This cover closes the rod end of an 8 mm pneumatic bore and guides the rod. All lengths run inward from its outer face, which bears on a retaining ring. The seat is 9 mm across and 8 mm deep, and the ring needs some end play to snap in. A 3.95 mm rod slides 10 mm through the cover, with its outer end free to float sideways. Bought seals are a 4 x 7 x 2 mm rod lip ring and a 7 x 1 mm O-ring for the seat. At the end of the stroke the piston's bumper stops 12 mm in, and must not touch the cover before that. An air hole opens from 13.5 mm inward. Proof pressure is 1.2 MPa, and 12,000 are needed a year.

Rod bearing, rod seal and outer seat must share one axis, so all are cut in one chucking from 6061-T6. Anodising then gives the bearing a hard surface, and no separate bush is needed.

The cover is 11.7 mm long, which stays 0.3 mm short of the bumper and clear of the air hole. Its 4 mm bore guides the rod over 8.1 mm, two rod diameters. That is enough because the rod's outer end floats and brings little side load.

The flange is 8.95 mm across and 7.75 mm long, leaving 0.25 mm of end play for the ring. The O-ring groove has a 7.4 mm floor, so the 1 mm cord is squeezed into 0.8 mm. The lip ring sits near the outer face in a groove 7 mm across and 2.4 mm wide, behind a 1 mm land. At proof pressure the cover pushes on its ring with about 62 N.

The model, in FreeCAD:

```python
"""Front cover."""

import FreeCAD as App
import Part
from FreeCAD import Vector

STROKE = 10
OVERTRAVEL = 0.3  # gap left between the piston's bumper and the cover at the end of the stroke
EDGE = 0.3  # broken edges and lead-ins
FINE_EDGE = 0.2
FIT = 0.05  # play of a turned or ground piece in a reamed or bored hole, taken off the shaft
SEAT_D = 9  # cover seats
FRONT_SEAT_DEPTH = 10
RING_LAND = 1.2
RING_THICK = 0.8
PLATE_GAP = 1.5
JOINT_FLANGE = 1
ROD_D, ROD_LENGTH = 4, 27.5
BUMPER_THICK = 3
NOSE_D = 7.8  # of the covers, inside the bore
COVER_PLAY, FLANGE_EDGE = 0.25, 0.1  # end play that lets the retaining ring snap in, and the chamfer that clears the seat's corner
ORING_GROOVE_D = 7.4
ORING_GROOVE_WIDTH = 1.4
ORING_LAND = 1.5
ROD_SEAL_D = 7
SEAL_MOUTH_D, SEAL_LAND, SEAL_GROOVE_WIDTH = 5.4, 1, 2.4
COVER_Z = RING_LAND + RING_THICK  # from the body's ends to the covers
ROD_Z = JOINT_FLANGE - PLATE_GAP  # this and the next one: retracted, from the body's front face
HOLDER_Z = ROD_Z + ROD_LENGTH
FRONT_COVER_LENGTH = HOLDER_Z - BUMPER_THICK - STROKE - OVERTRAVEL - COVER_Z
FRONT_FLANGE = FRONT_SEAT_DEPTH - COVER_Z - COVER_PLAY
FRONT_ORING_Z = FRONT_FLANGE - ORING_LAND - ORING_GROOVE_WIDTH / 2

flange_r = (SEAT_D - FIT) / 2
nose_r = NOSE_D / 2
groove_r = ORING_GROOVE_D / 2
rod_r = ROD_D / 2
mouth_r = SEAL_MOUTH_D / 2
seal_r = ROD_SEAL_D / 2
seal_top = SEAL_LAND + SEAL_GROOVE_WIDTH

# radius and z, z from the face that bears on the retaining ring
profile = [
    # flange, with the O-ring's groove
    (flange_r - FINE_EDGE, 0),
    (flange_r, FINE_EDGE),
    (flange_r, FRONT_ORING_Z - ORING_GROOVE_WIDTH / 2),
    (groove_r, FRONT_ORING_Z - ORING_GROOVE_WIDTH / 2),
    (groove_r, FRONT_ORING_Z + ORING_GROOVE_WIDTH / 2),
    (flange_r, FRONT_ORING_Z + ORING_GROOVE_WIDTH / 2),
    (flange_r, FRONT_FLANGE - FLANGE_EDGE),
    (flange_r - FLANGE_EDGE, FRONT_FLANGE),
    # nose
    (nose_r, FRONT_FLANGE),
    (nose_r, FRONT_COVER_LENGTH - EDGE),
    (nose_r - EDGE, FRONT_COVER_LENGTH),
    # rod's bore
    (rod_r + FINE_EDGE, FRONT_COVER_LENGTH),
    (rod_r, FRONT_COVER_LENGTH - FINE_EDGE),
    (rod_r, seal_top),
    # rod seal's groove and mouth
    (seal_r, seal_top),
    (seal_r, SEAL_LAND),
    (mouth_r, SEAL_LAND),
    (mouth_r, FINE_EDGE),
    (mouth_r + FINE_EDGE, 0),
]
points = [Vector(r, 0, z) for r, z in profile]
face = Part.Face(Part.makePolygon(points + points[:1]))
cover = face.revolve(Vector(0, 0, 0), Vector(0, 0, 1), 360)

result = cover
Part.show(result)
```
